On the right panel of a V-tail, this moving surface steers a survey drone in pitch and yaw.

Datum: the root end of the hinge line; distances run outboard along it.

- Length 262 mm. The trailing edge lies 32 mm behind the hinge line at the root and 36 mm at the tip.
- The fixed panel ahead leaves room for a nose of 3.7 mm radius.
- Hinges: a 2 mm carbon rod that turns with the surface, in bushes beyond both ends and in a fixed lug at 111 mm. The lug is 4 mm wide, 2.8 mm in radius, and locates the surface lengthwise.
- Drive: a 1.5 mm wire pushrod at 104 mm, on the underside. It runs forward and 3.3° downward, on a servo arm of 13 mm; surface and servo turn equally.
- Travel ±25°; up to 46 N in the pushrod.
- Rain, dust, −10 to 60 °C.
- 120 needed each year.

Low mass behind the hinge matters more here than strength, so the surface is a hollow PA12 print with walls of 0.85 mm. Printing also grows the horn in one piece with it.

Equal rotation needs an equal lever, so the horn's hole is 13 mm from the hinge line, square to the pushrod. The horn is 2 mm thick: 46 N on 1.5 × 2 mm is 15 MPa. Its hole is drilled to 1.55 mm, because play there becomes play at the tail.

The horn's 2 mm plate runs on through the hollow to the upper skin, as a rib from the rod's seat to 15 mm behind the hinge line. Bare skin, about 0.9 mm thick there, would be too weak for the horn's root: 46 N × 10 mm over 11 mm of root puts 42 N on its rear end, which would bend the skin to about 70 MPa, and PA12 breaks at 48 MPa. The rib ties both skins to the seat, where it is 6.8 mm deep from outside to outside. Even if it carried the 42 N over 11 mm to the seat alone, it would bend to 462 N mm / (2 × 6.8² / 6 mm³) = 30 MPa. It adds 0.1 g.

The round nose is centred on the hinge line and keeps its gap at every angle. Solid seats at both ends and beside the horn hold the rod in a 2.2 mm bore. Glue enters by one hole at the horn only. A 4.6 mm notch takes the fixed lug with 0.3 mm at each side.

Both ends are open behind the rod's seats, 20 mm long at the root and 23 mm at the tip, and up to 5 mm high; this lets the powder out. The trailing edge is 1.4 mm thick, which survives handling.

CAD program (build123d, mm):

```python
"""Right ruddervator.

The root end of the hinge line lies at x = -61, y = 720, z = 0; outboard is -x, aft is +y and up is +z.
"""

import functools
import math
from collections import namedtuple
from build123d import *

Panel = namedtuple("Panel", "x le chord camber thick")
TAIL = Panel((40, 290), (583, 630.5), (168.5, 125), 0, 0.12)
EDGE = 0.7
Surface = namedtuple("Surface", "panel x hinge nose horn slope")
RUDDER = Surface(TAIL, (61, 323), ((61, 720, 0), (323, 720, 0)), (3.7, 3.7), 165, 3.3)
HINGE_D = 2
HORN_LUG, HORN_LUG_W, HORN_LUG_R, HORN_LUG_PLAY = 7, 4, 2.8, 0.3  # the middle hinge, so far outboard of the horn, alone holds a surface lengthwise
HORN_R = 13
HORN_T = 2
HORN_RIB = 15  # the horn's plate runs on through the hollow, as a rib that ends so far behind the hinge line
ROD_HOLE = 1.55


def spot(at, z, x=None):
    """A place with its z axis along z."""
    return Location(Plane(origin=at, x_dir=x, z_dir=z))


def between(a, b, t):
    return a + (b - a) * t


def hinge_point(s, x):
    return between(Vector(s.hinge[0]), Vector(s.hinge[1]), (x - s.x[0]) / (s.x[1] - s.x[0]))


def hinge_place(s, x):
    """On the hinge line at station x: x along the hinge, y aft."""
    along = (Vector(s.hinge[1]) - Vector(s.hinge[0])).normalized()
    return spot(hinge_point(s, x), along.cross(Vector(0, 0, 1).cross(along)), along)


def link_place(s):
    """At the horn, with y along the pushrod."""
    return hinge_place(s, s.horn) * Rot(s.slope, 0, 0)


UP = (0, 0, 1)
AHEAD = (0, -1, 0)


def block(x, y, z):
    """A box between the limits x, y and z; one number means that far to each side."""
    x, y, z = (sorted(v) if isinstance(v, tuple) else (-v, v) for v in (x, y, z))
    return Solid.make_box(x[1] - x[0], y[1] - y[0], z[1] - z[0], Plane((x[0], y[0], z[0])))


def rod(d, z0, z1, place=Location()):
    """A cylinder on the z axis of a place."""
    return place * Solid.make_cylinder(d / 2, abs(z1 - z0), Plane((0, 0, min(z0, z1))))


def join(*solids):
    for solid in solids:
        add(solid)


def cut(*solids):
    for solid in solids:
        add(solid, mode=Mode.SUBTRACT)


def station(panel, x):
    """Leading edge and chord at x."""
    t = (x - panel.x[0]) / (panel.x[1] - panel.x[0])
    return between(*panel.le, t), between(*panel.chord, t)


def surface_long(s):
    return math.dist(*s.hinge)


def share(panel, x, f):
    le, chord = station(panel, x)
    return le + f * chord


def surface_section(s, end, inset=0.0):
    """A round nose about the hinge line and two flanks to the trailing edge."""
    x, place = s.x[end], hinge_place(s, s.x[end])
    edge = (place.inverse() * Pos(x, share(s.panel, x, 1), 0)).position
    r, long, tail = s.nose[end] - inset, math.hypot(edge.Y, edge.Z) * (0.74 if inset else 1), 0.5 if inset else EDGE
    a = math.asin((r - tail) / long)
    upper, lower = Vector(0, r * math.sin(a), r * math.cos(a)), Vector(0, r * math.sin(a), -r * math.cos(a))
    outline = [Edge.make_three_point_arc(upper, (0, -r, 0), lower), Edge.make_line(lower, (0, long, -tail)), Edge.make_line((0, long, -tail), (0, long, tail)), Edge.make_line((0, long, tail), upper)]
    return place * Pos((2 * end - 1) * inset, 0, 0) * Rot(math.degrees(math.atan2(edge.Z, edge.Y)), 0, 0) * Wire(outline)


def horn_lug(s):
    """How far along the hinge line the middle hinge lies."""
    return (hinge_point(s, s.horn) - hinge_point(s, s.x[0])).length + HORN_LUG


def horn_hole(s):
    return link_place(s) * spot((0, 0, -HORN_R), (1, 0, 0))


def control_surface(s):
    root, axis, long, lug = hinge_place(s, s.x[0]), hinge_axis(s), surface_long(s), horn_lug(s)
    notch = HORN_LUG_W / 2 + HORN_LUG_PLAY
    with BuildPart() as surface:
        add(Solid.make_loft([surface_section(s, end) for end in (0, 1)], ruled=True))
        cut(Solid.make_loft([surface_section(s, end, 0.85) for end in (0, 1)], ruled=True) - root * block((lug - notch - 1, lug + notch + 1), (-9, HORN_LUG_R + 1.6), 9) - hinge_place(s, s.horn) * block(HORN_T / 2, (-9, HORN_RIB), 9))
        for a, b in ((0, 6), (lug - HORN_LUG - 4, lug + HORN_LUG), (long - 6, long)):  # seats of the hinge rod
            join(rod(2 * between(*s.nose, b / long) - 0.8, a, b, axis))
        with BuildSketch(Plane(link_place(s) * Location(Plane.YZ))):
            with Locations((0, -HORN_R)):
                Circle(2.6)
            with Locations((8.5, -2.9)):
                Rectangle(11, 0.6)
            make_hull()
        extrude(amount=HORN_T / 2, both=True)
        cut(rod(ROD_HOLE, -HORN_T, HORN_T, horn_hole(s)), root * block((lug - notch, lug + notch), (-9, HORN_LUG_R + 0.6), 7))
        cut(rod(HINGE_D + 0.2, -1, long + 1, axis), rod(1.5, 0, 9, hinge_place(s, s.horn) * spot((0, 0, 0), AHEAD)))  # the rod is bonded through this hole, and only here
        cut(*(rod(4, z - 2, z + 2, root * spot((0, s.nose[0] + 3, -s.hinge[0][2] / 4), (1, 0, 0))) for z in (0, long)))  # these remove nothing: the hollow is already open at both ends, where the powder leaves
    return surface.part


@functools.cache
def make_left_ruddervator():
    return control_surface(RUDDER)


def hinge_axis(s):
    return hinge_place(s, s.x[0]) * spot((0, 0, 0), (1, 0, 0), UP)


left = make_left_ruddervator()

result = mirror(left, Plane.YZ)
```
